- Keeps dust out of a robot's junction box, under its lid.
- Datum: the centre of the box's rim.
- Rim: machined flat, 272 x 300 mm outside, 244 x 276 mm inside.
- Lid: 3 mm aluminium sheet, 272 x 300 mm with 14 mm corners. Its underside ends 1.95 mm above the rim.
- Six M6 screws: four at 128.5 mm across and 105 mm along from the datum, two on the long centre line at 144 mm. The longest gap between screws is 210 mm, and the lid gives a little there.
- Opened for repairs, then closed again.
- 200 a year.

A thin lid with 210 mm between screws can't press hard rubber: it would bow up and leak midway. The seal has to be soft, and thick enough to follow the bow. I use closed-cell foam of 3 mm, which the 1.95 mm gap squeezes by 35%. If the lid lifts by half a millimetre between screws, the foam still fills the gap. Nothing solid stops the lid at 1.95 mm, and a screw driven tight would crush the foam flat around it. So each screw goes just one turn, 1 mm, past the point where its head presses the lid onto the foam, and thread locker holds it there.

It is a one-piece frame, so that there are no corner joints to leak. The outside matches the lid at 272 x 300 mm. The opening is 240 x 272 mm, 2 mm inside the rim all round, so the whole rim stays covered if the frame is laid a little askew. The screws pass through 6.6 mm holes in the foam, which also hold it in place while the lid goes on. A laser cuts it from sheet, with no knife tool to pay for.

CAD program (build123d, mm):

```python
"""Lid gasket."""

import math
from collections import namedtuple
from build123d import *

STOCK = 4
PITCH = {3: 0.5, 4: 0.7, 5: 0.8, 6: 1, 8: 1.25, 10: 1.5, 12: 1.75, 16: 2, 20: 2.5, 25: 1.5, 30: 1.5}
TAP_DRILL = {3: 2.5, 4: 3.3, 5: 4.2, 6: 5, 8: 6.8, 10: 8.5, 12: 10.2, 16: 14, 20: 17.5, 25: 23.5, 30: 28.5}
CLEAR = {3: 3.4, 4: 4.5, 5: 5.5, 6: 6.6, 8: 9, 10: 11, 12: 13.5, 16: 17.5, 20: 22}
ON = (Align.CENTER, Align.CENTER, Align.MIN)
UNDER = (Align.CENTER, Align.CENTER, Align.MAX)
CUT = Mode.SUBTRACT
Spot = namedtuple("Spot", "name face at d stock core", defaults=(STOCK + 1, 0))  # a round face; core: what is open before
Flat = namedtuple("Flat", "name face at long wide stock corner", defaults=(STOCK + 1, 10))  # a rectangular face; corner: the cutter's radius
Bore = namedtuple("Bore", "name face at d depth core lead", defaults=(0, 0.8))  # a seat with its lead-in
Lead = namedtuple("Lead", "name face at d lead")  # the chamfer of a seat that is bored from the other side
Drill = namedtuple("Drill", "name face at d depth")
Tap = namedtuple("Tap", "name face at d depth through fine", defaults=(False, 0))  # fine: the pitch, if it is not the usual one
CENTRE = [(0, 0)]


def top(z, x=0, y=0):
    return Plane((x, y, z), (1, 0, 0), (0, 0, 1))


def grid(long, wide, x=0, y=0):
    """The corners of a rectangle, or two points if one side is 0."""
    return sorted({(x + i * long / 2, y + j * wide / 2) for i in (-1, 1) for j in (-1, 1)})


def spots(face, points):
    return [(face.location if isinstance(face, Plane) else face) * Pos(*p) for p in points]


def drill_depth(hole):
    """How deep the full diameter of the drill goes."""
    return hole.depth + (3 * PITCH[hole.d] if isinstance(hole, Tap) and not hole.through else 0)


def rod(face, d, length, at=CENTRE, mode=Mode.ADD):
    """Cylinders that stand on a face, or go into it if the length is negative."""
    with Locations(*spots(face, at)):
        Cylinder(d / 2, abs(length), align=ON if length > 0 else UNDER, mode=mode)


def oblong(face, long, wide, radius=0, at=CENTRE):
    with BuildSketch(face) as sketch:
        with Locations(*at):
            RectangleRounded(long, wide, radius) if radius else Rectangle(long, wide)
    return sketch.sketch


def block(face, long, wide, high, radius=0, at=CENTRE, draft=0, mode=Mode.ADD):
    """Blocks that stand on a face, or go into it if the height is negative; with draft they narrow away from it."""
    less = 2 * abs(high) * math.tan(math.radians(draft))
    for point in at:
        if draft:
            loft([oblong(face, long, wide, radius, [point]), oblong(face.offset(high), long - less, wide - less, radius, [point])], ruled=True, mode=mode)
        else:
            extrude(oblong(face, long, wide, radius, [point]), high, dir=face.z_dir, mode=mode)


def machine(features):
    """Cuts faces, seats and holes in the piece that is being built."""
    with BuildPart(mode=Mode.PRIVATE) as chips:
        for f in features:
            if isinstance(f, Spot):
                rod(f.face, f.d, f.stock, f.at)
            elif isinstance(f, Flat):
                block(f.face, f.long, f.wide, f.stock, f.corner, f.at)
            elif not isinstance(f, Lead):
                rod(f.face, f.d, -f.depth, f.at)
            if isinstance(f, Tap) and not f.through:
                rod(f.face, TAP_DRILL[f.d], -drill_depth(f), f.at)
            if isinstance(f, (Bore, Lead)) and f.lead:
                with Locations(*spots(f.face, f.at)):
                    Cone(f.d / 2 - f.lead, f.d / 2 + f.lead, 2 * f.lead, align=UNDER)
    add(chips.part, mode=CUT)


def holes(thick, at, d):
    return Drill("holes", top(thick), at, d, thick)


BOX_WIDE = 270
BOX_DEEP = 300
BOX_WALL = 12
LID_SCREWS = grid(BOX_WIDE - 13, BOX_DEEP - 90) + grid(0, BOX_DEEP - BOX_WALL)
LID_GASKET = 3

with BuildPart() as gasket:
    block(Plane.XY, BOX_WIDE + 2, BOX_DEEP, LID_GASKET, 14)
    block(Plane.XY, BOX_WIDE - 2 * BOX_WALL - 6, BOX_DEEP - 2 * BOX_WALL - 4, LID_GASKET, 10, mode=CUT)
    machine([holes(LID_GASKET, LID_SCREWS, CLEAR[6])])

result = gasket.part
```
